Between a robot's wrist and its gripper sits a metal body whose small strains tell the force at the tool. Datum: the wrist's seating face is z = 0, the tool is at +z. Sizes in mm, angles seen from the wrist.

- Wrist side: bore 71, seating face outside 61.4 diameter; six M2.5 screws on a 66 circle, first at 30°; 2.5 pin at radius 32.5, 120°.
- Tool side: the flange's 27.96 stub ends at z = 2; four M4 × 12 screws on a 17 circle, first at 45°, 6 deep in the stub; 5 pin at radius 10, 0°. The flange's wider part starts at z = 6.
- A gauge board stands behind the middle on three M2.5 screws, 34 circle, from 0°.
- Measure 50 N and 10 N m in all six directions with silicon gauges.
- Survive 28 N m of tilting.
- 6,000 a year.

One piece has no joints that could slip and spoil the zero. It is an outer ring for the wrist, a hub for the tool, and three beams between them. Three is the fewest that, with two gauge signals each, give six readings.

Each beam is 5 mm wide, 5.5 mm high and 8.5 mm long. Its outer end sits on a blade 1.2 mm thick with a slot behind it. The blade gives way, so the beam bends as a cantilever and strains most at the hub, where the gauges go.

Tilting by 28 N m puts 28 / (1.5 × 0.0296) = 630 N on a blade, 9.1 mm from the beam's root: 630 × 9.1 / 25.2 = about 230 MPa. 7075-T6 bears that with a factor of about two. A 50 N axial pull strains the gauges by only 40 to 50 millionths, which is why they are silicon.

The body is turned from bar, then windows and slots are milled. The ring's front stays at z = 5.5, clear of the flange.

CAD program (build123d, mm):

```python
"""Force sensor body. One piece: a ring, a hub, and three beams on blades. 5 kg along the axis strain the gauges by 40 millionths; 28 N m across it stress a beam to 230 MPa.
Here the wrist's seating face is z = -80 and the tool is toward -z."""

from types import SimpleNamespace as Sizes
from build123d import *

TOOL_FACE = 99.6
CLEAR = {2: 2.4, 2.5: 2.9, 3: 3.4, 4: 4.5, 5: 5.5}  # ISO 273
LEAD = 0.4  # lead-in chamfers
DOWEL_PLAY = 0.02
TOOL_ROOM = 58
SENSOR_D, SENSOR_PLAY, SENSOR_FRONT, SENSOR_BACK, SENSOR_PCD, SENSOR_N = 71, 0.08, -85.5, -80, 66, 6
HUB_D = 40
HUB_Z = -76
STUB_D = 28
STUB_Z = -82
STUB_PCD = 17
SENSOR_HOLE = 8
BEAMS, BEAM_WIDE, WINDOW_CORNER = (60, 180, 300), 5, 1.6
BLADE = 1.2
BLADE_SLOT = 2
BLADE_ARC = 32
HUB_DOWEL, RING_DOWEL = Sizes(d=5, long=10, r=10, at=0, deep=5), Sizes(d=2.5, long=10, r=32.5, at=120, deep=5)  # clock the flange and carry its torque
TOOL_BOARD_PCD = 34
TOOL_BOARD_SCREWS = (0, 120, 240)
OUTWARD = (Align.MIN, Align.CENTER)


def section(points):
    """A half section through (radius, z) points; a third number is the radius of the arc that ends there, positive clockwise."""
    with BuildSketch(Plane.XZ) as sketch:
        with BuildLine():
            for a, b in zip(points, points[1:] + points[:1]):
                RadiusArc(a[:2], b[:2], b[2]) if len(b) > 2 else Line(a[:2], b[:2])
        make_face()
    return sketch.sketch


def polar(r, angle, z=0):
    return Rot(0, 0, angle) * Pos(r, 0, z)


def circle_of(pcd, count, z):
    """Evenly spaced places, half a step off the x axis."""
    return [polar(pcd / 2, (k + 0.5) * 360 / count, z) for k in range(count)]


SENSOR_SOCKET = [(STUB_D / 2 + LEAD, SENSOR_FRONT), (STUB_D / 2, SENSOR_FRONT + LEAD), (STUB_D / 2, STUB_Z), (SENSOR_HOLE / 2, STUB_Z)]
SENSOR_R = (SENSOR_D - SENSOR_PLAY) / 2
SENSOR_RIM = [(SENSOR_R - LEAD, SENSOR_BACK), (SENSOR_R, SENSOR_BACK - LEAD), (SENSOR_R, SENSOR_FRONT)]
BLADE_SLOT_R = TOOL_ROOM / 2 + BLADE + BLADE_SLOT / 2


def sensor_windows(corner=WINDOW_CORNER):
    with BuildSketch() as sketch:
        Circle(TOOL_ROOM / 2)
        Circle(HUB_D / 2 + 0.5, mode=Mode.SUBTRACT)
        with Locations(*[Rot(0, 0, angle) for angle in BEAMS]):
            Rectangle(SENSOR_D, BEAM_WIDE, align=OUTWARD, mode=Mode.SUBTRACT)
        fillet([v for v in sketch.vertices() if abs(v.Y) > 0.1], corner)
    return sketch.sketch


with BuildLine() as behind_blade:
    CenterArc((0, 0), BLADE_SLOT_R, -BLADE_ARC / 2, BLADE_ARC)
with BuildPart() as part:
    revolve(section([*SENSOR_SOCKET, (SENSOR_HOLE / 2, HUB_Z), (HUB_D / 2, HUB_Z), (HUB_D / 2, SENSOR_BACK), *SENSOR_RIM]), Axis.Z)
    extrude(sensor_windows(), -TOOL_FACE, dir=(0, 0, 1), mode=Mode.SUBTRACT)
    with BuildSketch(Plane.XY.offset(SENSOR_FRONT)):
        with Locations(*[Rot(0, 0, angle) for angle in BEAMS]):
            SlotArc(behind_blade.edge(), BLADE_SLOT)
    extrude(amount=SENSOR_BACK - SENSOR_FRONT, mode=Mode.SUBTRACT)
    for pin in (HUB_DOWEL, RING_DOWEL):
        with Locations(polar(pin.r, pin.at, HUB_Z)):
            Hole((pin.d + DOWEL_PLAY) / 2)
    with Locations(*circle_of(SENSOR_PCD, SENSOR_N, HUB_Z), *[polar(TOOL_BOARD_PCD / 2, angle, HUB_Z) for angle in TOOL_BOARD_SCREWS]):
        Hole(2.5 / 2)
    with Locations(*circle_of(STUB_PCD, 4, HUB_Z)):
        Hole(CLEAR[4] / 2)

result = part.part
```
